The wearer of a walking exoskeleton chooses its modes on a small radio unit at the wrist, and this part closes the unit toward the arm. The datum is the rim of the case, 48 × 42 mm outside with 9 mm corners and 44 × 38 mm inside. A circuit board, 42 × 36 mm, must be held with its underside 4.5 mm inside the rim, pressed against two posts of the case; its 2.4 mm holes are at (−17, 14) and (17, −14) mm from the middle. Behind them the posts have 1.7 mm pilot holes that end 11 mm inside the rim. The coin cell under the board needs 5 mm of depth. A 20 mm strap runs across the outside, so nothing may stand out there, and the unit should add no more than 3 mm beyond the rim. 120 are wanted a year.

At 120 a year a mould would not pay, so the part is printed in PA12 powder, which needs no tool and is tough enough for thin posts.

It is a plate of the case's own outline, 2 mm thick. That alone would leave 4.5 mm under the board, so the inside is sunk by 0.6 mm over 42 × 36 mm. The cell then has 5.1 mm, over a floor of 1.4 mm.

Two posts, 6.6 mm across, rise to 4.5 mm inside the rim and clamp the board against the case's posts. The screws that close the unit therefore hold the board as well.

The pilot holes suit 2.2 mm tapping screws. These pass 2.4 mm holes, and their heads sink into 4.5 mm counterbores, 3 mm deep from outside, so the strap lies on a flat face. A 9.5 mm screw ends 10.5 mm inside the rim, just short of the pilot's end. The wall round each counterbore is about 1 mm.

The part in OpenSCAD (millimetres):

```openscad
// Wrist back. z = 0 is the outer face, toward the arm; the case's rim is at z = 2, and the posts rise into the case along +z.

$fn = 96;
eps = 0.01;

CLEAR_2 = 2.4;
WRIST_FLOOR = 1.4;
WRIST_CASE = [48, 42];
WRIST_BOARD = [42, 36];
WRIST_SCREWS = [[-17, 14], [17, -14]];

module panel(size, r) {
    offset(r) square([size[0] - 2 * r, size[1] - 2 * r], center = true);
}

module prism(z0, z1) {
    translate([0, 0, z0]) linear_extrude(z1 - z0) children();
}

module rounds(points, d, z0, z1) {
    for (p = points)
        translate([p[0], p[1], z0]) cylinder(d = d, h = z1 - z0);
}

difference() {
    union() {
        difference() {
            prism(0, 2) panel(WRIST_CASE, 9);
            prism(WRIST_FLOOR, 2 + eps) panel(WRIST_BOARD, 6); // room for the coin cell
        }
        rounds(WRIST_SCREWS, 6.6, WRIST_FLOOR - eps, 6.5);
    }
    rounds(WRIST_SCREWS, CLEAR_2, -eps, 7);
    rounds(WRIST_SCREWS, 4.5, -eps, 3);
}
```
